Fixed foot of a floor-standing robot arm, carrying its turning column, swinging end stop and cable inlet. 1,500 a year. Datum: middle of the underside, x forward, z up, mm.

- Floor: M20 anchors (±270,±200), (±200,±270); dowels 20 H7 (0,±290), 16 H7 (290,±100); M8 levelling screws (±130,±285); M20 lifting eyes (±280,±280).
- Reducer, z 135: Ø320 register, 18 M16 on Ø270 from 10°; grease outlet (108,0).
- Cable tube's flange beneath: Ø124×4.
- Stop, z 302: post Ø44×75 with an M12 screw beneath (-405,0), pins Ø30×70 (-422.3,±56.6), pegs Ø6 (-437,±82).
- Connector plate, x -452: M6 at y 0, ±135, z 15, 209.
- Inside wall, x -390, z 160: bracket M6 y ±25, earth M6 y 70.
- Foot's top: hose clamp M6 (266,0), (308,0); tray M6 (302,-55), (-55,-302).
- Zero pin: 8 H7 (-336,0), z 150.
- Loads: 11 kN m tilt at rest, 7.8 kN m torque, 188 kN on the post.

The stop decides the material. In an overrun 188 kN on the post, 10 mm above its seat, press the pocket's mouth with 188,000/(44 × 75) + 6 × 188,000 × 47.5/(44 × 75²) = 273 MPa. Ductile iron yields at about 320; grey iron would crack.

I sand-cast it as a bell with a wall of about 22 mm on a square foot, 640 wide and 32 thick. The round section suits both tilt and torque, though the cable tunnel opens it at the rear, 210 mm wide from the floor to z 100. Even as a slit ring, 1,200 mm long round its wall, it sees only 3 × 7,800,000/(1,200 × 22²) = 40 MPa of shear from the torque. The bell's roof leaves 33 mm of iron under the reducer's seat, and the M16 screws go in from below.

At the rear a hollow box takes the connectors, with a tunnel to the middle for the cables. The stop's pillar stands on the box and is solid round its pockets.

Only two strips under the foot, 156 mm wide at front and rear, are milled; the rest lies 3 mm higher. Grease runs from a pocket under the reducer through a drilled way to an M16 drain in the barrel's side. The reducer's O-ring, Ø236, seals only outside that pocket. Inward, grease could creep between the bare faces and under the tube's flange to the cables, so the seat gets a bead of liquid gasket round Ø160 before the reducer is bolted on. The bead lies 22 mm inside the pocket's edge and 18 mm outside the flange. Both faces are wiped free of oil first, and whoever lifts the reducer off lays a new bead.

The model, in CadQuery:

```python
"""Base."""

import math
import cadquery as cq

DRAFT = 1.5
STOCK = 4  # left on a casting's machined faces
LEAD = 0.8  # lead-in of a bored seat
PITCH = {3: 0.5, 4: 0.7, 5: 0.8, 6: 1, 8: 1.25, 10: 1.5, 12: 1.75, 16: 2, 20: 2.5, 36: 3}
CLEAR = {3: 3.4, 4: 4.5, 5: 5.5, 6: 6.6, 8: 9, 10: 11, 12: 13.5, 16: 17.5}
WAYS = {"+X": (1, 0, 0), "-X": (-1, 0, 0), "+Y": (0, 1, 0), "-Y": (0, -1, 0), "+Z": (0, 0, 1), "-Z": (0, 0, -1)}
CENTRE = [(0, 0)]


def polar(radius, angle, about=(0, 0)):
    return about[0] + radius * math.cos(math.radians(angle)), about[1] + radius * math.sin(math.radians(angle))


def circle_of(count, d, start=0, about=(0, 0)):
    return [polar(d / 2, start + 360 * k / count, about) for k in range(count)]


def four(w, h, about=(0, 0)):
    return [(about[0] + i * w / 2, about[1] + j * h / 2) for i, j in ((-1, -1), (1, -1), (1, 1), (-1, 1))]


def spin(profile):
    """Revolves (radius, level) or (radius, level, fillet) about Z."""
    face = cq.Sketch().polygon([corner[:2] for corner in [*profile, profile[0]]])
    for r, z, *fillet in profile:
        if fillet:
            face = face.reset().vertices(cq.selectors.NearestToPointSelector((r, z, 0))).fillet(fillet[0])
    return cq.Workplane("XZ").placeSketch(face.reset()).revolve(360, (0, 0, 0), (0, 1, 0))


def seat(tool, side, level, at):
    """Sets a tool on the plane that looks toward side, at that level of its axis; at gives the other two coordinates in their order."""
    axis = "XYZ".index(side[1])
    x_dir = (0, 1, 0) if side[1] == "X" else (1, 0, 0)
    solid = tool.solids().val()
    planes = [cq.Plane((*p[:axis], level, *p[axis:]), x_dir, WAYS[side]) for p in at]
    return cq.Compound.makeCompound([solid.moved(plane.location) for plane in planes])


def bore(side, level, at, d, depth, lead=LEAD):
    """Bored seats; lead 0: a clearance, no fit."""
    r, top = d / 2, 0.5
    mouth = [(r, -lead), (r + lead, 0), (r + lead, top)] if lead else [(r, top)]
    return seat(spin([(0, -depth), (r, -depth), *mouth, (0, top)]), side, level, at)


def holes(side, level, at, d, depth, kind="drill", spot=(0, 0), fine=0, way=0, tip=140):
    """Holes of a kind: drill, tap or ream.

    spot: spot face or counterbore over the level: diameter, height
    fine: pitch, if not coarse
    way: depth to which it is drilled on
    tip: the drill's point angle
    """
    r, core, drilled = d / 2, d / 2, depth
    if kind == "tap":
        pitch = fine or PITCH[d]
        core, drilled = round(d - pitch + 0.01, 1) / 2, depth + 2.5 * pitch
    elif kind == "ream":
        core, drilled = (d - 0.3) / 2, depth + 1
    drilled = way or drilled
    point = core * math.tan(math.radians(90 - tip / 2))
    width, high = spot
    mouth = [(r, 0), (width / 2, 0), (width / 2, high + 0.5), (0, high + 0.5)] if width else [(r, 0.5), (0, 0.5)]
    profile = [(0, -drilled - point), (core, -drilled), (core, -depth), (r, -depth), *mouth]
    return seat(spin(list(dict.fromkeys(profile))), side, level, at)


J1_CARRIER, J1_CARRIER_SCREWS, J1_GREASE_WAY = 320, (18, 270, 10), (108, 12)
HOSE_CLAMP_SCREWS = 42

FOOT, FOOT_T, FOOT_R, SOLE, FOOT_PAD = 640, 32, 50, 3, 156
FEET_AT, ANCHORS = circle_of(2, FOOT - FOOT_PAD - 2), four(540, 400) + four(400, 540)
J1_FACE = 135  # the carrier's seat; it takes a bead of liquid gasket, 160 across, between the cable tube and the way to the drain
BASE_BARREL = [(0, 10), (239, 10), (234, 185, 6), (197, 185, 3), (195, J1_FACE + 6, 6), (0, J1_FACE + 6)]
BASE_BELL = [(0, -STOCK), (217, -STOCK), (213, 102, 18), (54, 102, 14), (52, 150), (0, 150)]
BOX_FACE, BOX_HALF, BOX_TOP, TUNNEL_TOP, PILLAR_TOP = -452, 156, 228, 150, 302
PLATE_Z = 112
LEVER_PIVOT, LEVER_SWING, LEVER_HALF, LEVER_TAIL, LEVER_PIN = (-405, 0), 34, 22, 46, (30, 90)
LEVER_PINS_AT = [polar(LEVER_HALF + LEVER_PIN[0] / 2 + 0.2, way * (90 - LEVER_SWING), polar(LEVER_TAIL, way * (180 - LEVER_SWING), LEVER_PIVOT)) for way in (-1, 1)]
BOX_WALL, BOX_WALL_Z = -390, 160  # inside the connector box, facing its opening
PLATE_SCREWS = [(y, z) for y in (-135, 0, 135) for z in (-97, 97)]
BASE_CARRIER_HOLES = holes("-Z", 105, circle_of(*J1_CARRIER_SCREWS), CLEAR[16], 37, spot=(28, 4))
BASE_PLATE_HOLES = holes("-X", BOX_FACE, [(y, PLATE_Z + z) for y, z in PLATE_SCREWS], 6, 12, "tap")
BASE_LEVER_PINS = bore("+Z", PILLAR_TOP, LEVER_PINS_AT, LEVER_PIN[0], 70)
LEVER_SPIGOT = (44, 75)
PEG_D = 6
PEG_NECK = (4.4, 3)
BASE_PEG = 45
HOOK_Z = 24
BASE_PEGS_AT = [(-32, -82), (-32, 82)]
BASE_PEG_HOLES = holes("+Z", PILLAR_TOP, [(LEVER_PIVOT[0] + x, y) for x, y in BASE_PEGS_AT], PEG_D, BASE_PEG - HOOK_Z - PEG_NECK[1])
BASE_DRAIN = holes("+X", 236, [(0, 118)], 16, 16, "tap", fine=1.5, way=136, tip=118)
BASE_SUMP = holes("+Z", J1_FACE, [(J1_GREASE_WAY[0], 0)], J1_GREASE_WAY[1], 18)
FOOT_CLAMP_AT, FOOT_CLAMP_TURN = (287, 0), 0
BASE_CLAMP_HOLES = holes("+Z", FOOT_T, circle_of(2, HOSE_CLAMP_SCREWS, FOOT_CLAMP_TURN, FOOT_CLAMP_AT), 6, 12, "tap")
LUG_SIDES, LUG_REACH = (0, -90), 18
LUG_AT = (FOOT / 2 - LUG_REACH, -55)
BASE_LUG_HOLES = holes("+Z", FOOT_T, [polar(LUG_AT[1], side + 90, polar(LUG_AT[0], side)) for side in LUG_SIDES], 6, 12, "tap")
BASE_LOCATING_HOLES = [holes("-Z", 0, at, d, FOOT_T + 2, "ream") for d, at in ((20, [(0, -290), (0, 290)]), (16, [(290, -100), (290, 100)]))]
BASE_ANCHOR_FACES = bore("+Z", FOOT_T, ANCHORS, 44, 2, lead=0)
BASE_ANCHOR_HOLES = holes("-Z", 0, ANCHORS, 22, FOOT_T + 1)
BASE_JACK_HOLES = holes("+Z", FOOT_T, four(260, 570), 8, FOOT_T, "tap")
BASE_EYEBOLTS = holes("+Z", FOOT_T, four(560, 560), 20, FOOT_T + 5, "tap")  # four ISO 3266 eyebolts M20 lift the folded robot
J1_ZERO_AT = (-336, 0)
BASE_ZERO = holes("+Z", TUNNEL_TOP, [J1_ZERO_AT], 8, 10, "ream", way=10)
BASE_EARTH = holes("-X", BOX_WALL + 1, [(70, BOX_WALL_Z)], 6, 11, "tap", (22, 1))
BASE_BRACKET_HOLES = holes("-X", BOX_WALL, circle_of(2, 50, 0, (0, BOX_WALL_Z)), 6, 11, "tap")


def post_seat(level, at, d, depth):
    """The bore for a post's spigot, and the thread under it."""
    return [bore("+Z", level, at, d, depth + 1), holes("+Z", level - depth - 1, at, 12, 20, "tap")]


BASE_CUTS = [
    BASE_JACK_HOLES,
    BASE_ANCHOR_HOLES,
    BASE_CARRIER_HOLES,
    *BASE_LOCATING_HOLES,
    bore("+Z", J1_FACE + 6, CENTRE, J1_CARRIER, 6),  # carrier register
    bore("+Z", J1_FACE, CENTRE, 124, 4),  # cable tube seat
    BASE_ANCHOR_FACES,
    *post_seat(PILLAR_TOP, [LEVER_PIVOT], *LEVER_SPIGOT), BASE_LEVER_PINS, BASE_PEG_HOLES, BASE_SUMP, BASE_CLAMP_HOLES, BASE_LUG_HOLES,
    BASE_PLATE_HOLES, BASE_EARTH, BASE_BRACKET_HOLES,
    BASE_EYEBOLTS, BASE_ZERO, BASE_DRAIN,
]


def pad(x0, x1, y0, y1, r, z0, z1, taper=DRAFT):
    """Extrudes a rectangle with round corners from one level to another."""
    profile = cq.Sketch().rect(x1 - x0, y1 - y0).vertices().fillet(r).reset()
    return cq.Workplane("XY", origin=((x0 + x1) / 2, (y0 + y1) / 2, z0)).placeSketch(profile).extrude(z1 - z0, taper=taper)


def block(x0, x1, y0, y1, r, z0, z1, edge):
    """A drafted block with its far edges rounded."""
    return pad(x0, x1, y0, y1, r, z0, z1).faces(">Z").edges().fillet(edge)


def blend(part, feature, radius):
    """Adds a feature and fillets the seam that it makes."""
    edges = cq.Compound.makeCompound(part.edges().vals() + feature.edges().vals())

    def on_seam(edge):
        return cq.Vertex.makeVertex(*edge.positionAt(0.5).toTuple()).distance(edges) > 0.001

    return part.union(feature).edges().filter(on_seam).fillet(radius)


def base_skin():
    part = block(-FOOT / 2, FOOT / 2, -FOOT / 2, FOOT / 2, FOOT_R, SOLE, FOOT_T, 4)
    part = blend(part, spin(BASE_BARREL), 18)
    part = blend(part, block(-440, -205, -146, 146, 12, SOLE, TUNNEL_TOP, 7), 5)
    part = part.union(block(-300, -160, -145, 145, 12, SOLE, J1_FACE + 4, 7))
    part = part.union(block(BOX_FACE - 10, -358, -BOX_HALF, BOX_HALF, 14, SOLE, BOX_TOP, 6))
    part = blend(part, pad(BOX_FACE + 3, -370, -96, 96, 12, BOX_TOP - 10, PILLAR_TOP), 5)
    part = part.cut(cq.Workplane("YZ", origin=(BOX_FACE, 0, 0)).rect(700, 700).extrude(-20))
    feet = cq.Workplane("XY").pushPoints(FEET_AT).rect(FOOT_PAD, FOOT - 2).extrude(SOLE).edges("|Z").fillet(FOOT_R)
    return part.union(feet)


def base_room():
    tunnel = cq.Workplane("YZ", origin=(-400, 0, 80)).rect(240, 100).extrude(178).edges("|X").fillet(14)
    opening = cq.Workplane("YZ", origin=(BOX_FACE - 20, 0, PLATE_Z)).rect(240, 164).extrude(BOX_WALL - BOX_FACE + 20).edges("|X").fillet(14)
    return spin(BASE_BELL).union(tunnel).union(opening).union(pad(-410, -150, -105, 105, 20, -STOCK, 100, taper=0))


result = base_skin().cut(base_room())
for cut in BASE_CUTS:
    result = result.cut(cut)
```
